The lowest structural piece of a 24 kg indoor robot; everything in its base is fixed to it. Datum: midway between the drive wheels, x right, y rearward.

- Tyres 165 × 50 mm at x ±170, axle 12.5 mm above the underside. An axle saddle, 28 × 46 mm, rises through at x ±122 and moves 10 mm up and down beside its motor lead.
- Castor cups, 70 mm bore, at (±100, ±167), each on three M5 screws, evenly spaced at 45 mm radius, one of them straight outward along x.
- M6 posts at (±168, ±105) and (±50, 178).
- The suspension's rubber stops, 16 mm across, are bonded on top at (±122, -41) and underneath at (±56, 0).
- M4 points: suspension (±102.6, -107 and -69), battery (±53, -175 and -55), dock panel (±25, 198), rim (±191, ±112).
- Six floor sensors, 10 mm wide below, look down at (±180, -139) and (±56, ±207). Each has two M3 screws, 10 mm to either side of its middle: in a row along x, but turned 66° from x at (±180, -139), with the front screw nearer the robot's middle.
- The floor light below is plugged in from above at (-206, 92), through a 14 mm hole.
- Cooling air enters from below.
- Room: a rounded square, 457 × 475 mm.
- Rocked over, one castor pair takes all 235 N, up to 182 mm from the axle.
- 3,000 a year.

The piece is flat and full of holes, so I laser-cut it from 3 mm aluminium 5052-H32 and anodise it. No tool is needed, and every interface comes from one cut.

The highest stress is at the axle, where wheel wells and saddle windows leave 140 mm in the middle and 27 mm at each edge. With all the weight on one castor pair, 235 N × 182 mm over 194 × 3²/6 = 291 mm³ gives about 150 MPa; the sheet yields at 190. The posts and what they carry can only help.

The wells are 60 × 181 mm, which leaves 5 mm beside each tyre. The saddle windows, 84 × 60 mm, run into them and also let the motor leads sink. Castor holes are 74 mm, clear of the cups' bore.

The M4 points are 5.4 mm holes for clinch nuts, so mating pieces are screwed from one side. An M4 clinch nut needs about 7 mm from its centre to an edge, which places the pair of cable-tie slots beside the suspension's nut at (102.6, -107). At (112, -108) the pair would leave only 5.1 mm, so it sits 3 mm farther outward, at (115, -108), which leaves 7.8 mm. Twelve slots of 44 × 8 mm admit air, and pairs of small slots take cable ties.

The model, in CadQuery:

```python
"""Bottom plate. z = 0 is its underside, 12.5 mm below the axle."""

import math
import cadquery as cq

DRAFT = 3
FLANK = 24
BASE_HALF_W, BASE_HALF_L, BASE_FULL = 231, 240, (1.25, 0.56)  # fullness of the plan, along and across
WHEEL_D = 165
WHEEL_W = 50
TRACK = 340
CASTOR_AT, CASTOR_WELL = (100, 167), 74  # as far fore and aft as the wheels can swing inside the rim
PLATE_Z, PLATE_T, PLATE_INSET = 70, 3, 4
PLATE_TOP = PLATE_Z + PLATE_T
CUP_BOLT_R = 45
POSTS = [(-168, -105), (168, -105), (-168, 105), (168, 105), (-50, 178), (50, 178)]
SWING_X = 122
SWING_ARM = (26, 19)
PIVOT_Y = -88
PIVOT_BLOCK, PIVOT_SCREW_Y = (12, 50, 3), 19
PIVOT_BLOCK_X = SWING_X - (SWING_ARM[0] + PIVOT_BLOCK[0]) / 2 - 0.4
AXLE_WINDOW = (84, 60)
BATTERY_Y = -115
BOX_SCREWS = (53, 60)
RIM_SCREWS = (191, 112)
DROP_SENSORS = [(-180, -139, -66), (-56, -207, 0), (56, -207, 0), (180, -139, 66), (-56, 207, 180), (56, 207, 180)]  # x, y, turn; each just outside a castor's swing
GLOW_FEED = (-206, 92)
GLOW_HOLE = 14
DOCK_AT = (0, 241, PLATE_TOP)
DOCK_SCREWS = [(-25, -43), (25, -43)]
PLATE_TIES = [(-80, -66, 80), (0, -12, 0), (80, -66, 100), (115, -108, 150), (-84, 104, 0), (24, 104, 20), (-84, -100, 0)]  # the fourth keeps clear of a suspension nut
CLEAR = {3: 3.4, 4: 4.5, 5: 5.5, 6: 6.6, 10: 10.5}
CLINCH = {3: (4.2, 6.3, 1.5), 4: (5.4, 7.9, 2), 5: (6.4, 8.7, 2)}  # hole, body, height


def tan(degrees):
    return math.tan(math.radians(degrees))


def corners(x, y, about=(0, 0)):
    return [(about[0] + i * x, about[1] + j * y) for j in (-1, 1) for i in (-1, 1)]


def turned_at(rows):
    """Places in the plan from rows of x, y and turn."""
    return [cq.Location((x, y, 0), (0, 0, 1), turn) for x, y, turn in rows]


def spread(places, points):
    """The same points about each place in the plan."""
    return [(place * cq.Location((x, y, 0))).toTuple()[0][:2] for place in places for x, y in points]


def on_circle(d, count, start=45):
    return spread(turned_at([(0, 0, start + 360 * k / count) for k in range(count)]), [(d / 2, 0)])


def fuller(full, inset):
    """An inner outline has tighter corners, which keeps its gap to the outer one even."""
    return full[0], full[1] + 0.004 * inset


def base_plan(inset):
    half_w, depth, full = BASE_HALF_W - inset, BASE_HALF_L - inset, fuller(BASE_FULL, inset)
    x, reach = half_w - FLANK * tan(DRAFT), depth - FLANK
    poles = [(x, FLANK), (x - full[0] * reach * tan(DRAFT), FLANK + full[0] * reach), (full[1] * x, FLANK + (1.6 - full[0] / 2) * reach)]
    back = poles + [(-px, py) for px, py in poles[::-1]]
    front = [(-px, -py) for px, py in back]
    return (
        cq.Workplane("XY")
        .moveTo(half_w, 0)
        .lineTo(*back[0])
        .bezier(back[1:], includeCurrent=True)
        .lineTo(-half_w, 0)
        .lineTo(*front[0])
        .bezier(front[1:], includeCurrent=True)
        .close()
    )


RIM_HOLES, CASTORS = corners(*RIM_SCREWS), corners(*CASTOR_AT)
CASTOR_PLACES, DROP_PLACES = turned_at([(x, y, 0 if x > 0 else 180) for x, y in CASTORS]), turned_at(DROP_SENSORS)
CUP_BOLTS = on_circle(2 * CUP_BOLT_R, 3, 0)
CASTOR_HOLES = spread(CASTOR_PLACES, CUP_BOLTS)

PIVOT_HOLES = corners(PIVOT_BLOCK_X, PIVOT_SCREW_Y, (0, PIVOT_Y))
BOX_HOLES = corners(*BOX_SCREWS, (0, BATTERY_Y))
DOCK_HOLES = [(x, DOCK_AT[1] + y) for x, y in DOCK_SCREWS]
SENSOR_PITCH = 20
SENSOR_HOLES = [(-SENSOR_PITCH / 2, 0), (SENSOR_PITCH / 2, 0)]
DROP_HOLES = spread(DROP_PLACES, SENSOR_HOLES)

wheel_wells = (
    cq.Workplane("XY")
    .rarray(TRACK, 1, 2, 1)
    .rect(WHEEL_W + 10, WHEEL_D + 16)
    .extrude(PLATE_T)
    .edges("|Z")
    .fillet(12)
)
# the saddle rises and the motor lead sinks through here
axle_windows = (
    cq.Workplane("XY")
    .rarray(2 * SWING_X - 20, 1, 2, 1)
    .rect(*AXLE_WINDOW)
    .extrude(PLATE_T)
    .edges("|Z")
    .fillet(8)
)

plate = base_plan(PLATE_INSET).extrude(PLATE_T).cut(wheel_wells).cut(axle_windows)

# air inlets
inlets = [(14 * (i - 2.5), y) for y in (50, 150) for i in range(6)]
plate = plate.pushPoints(inlets).slot2D(44, 8, 90).cutBlind(PLATE_T)

for points, d in [
    (CASTORS, CASTOR_WELL),
    (CASTOR_HOLES, CLEAR[5]),
    (BOX_HOLES + DOCK_HOLES + RIM_HOLES + PIVOT_HOLES, CLINCH[4][0]),
    (POSTS, CLEAR[6]),
    ([(x, y) for x, y, _ in DROP_SENSORS], 11),
    (DROP_HOLES, CLEAR[3]),
    ([GLOW_FEED], GLOW_HOLE),
]:
    plate = plate.pushPoints(points).circle(d / 2).cutBlind(PLATE_T)

# a pair of slots for each cable tie
for x, y, turn in PLATE_TIES:
    pair = spread(turned_at([(x, y, turn)]), [(0, -4), (0, 4)])
    plate = plate.pushPoints(pair).slot2D(7, 3, turn).cutBlind(PLATE_T)

result = plate
```
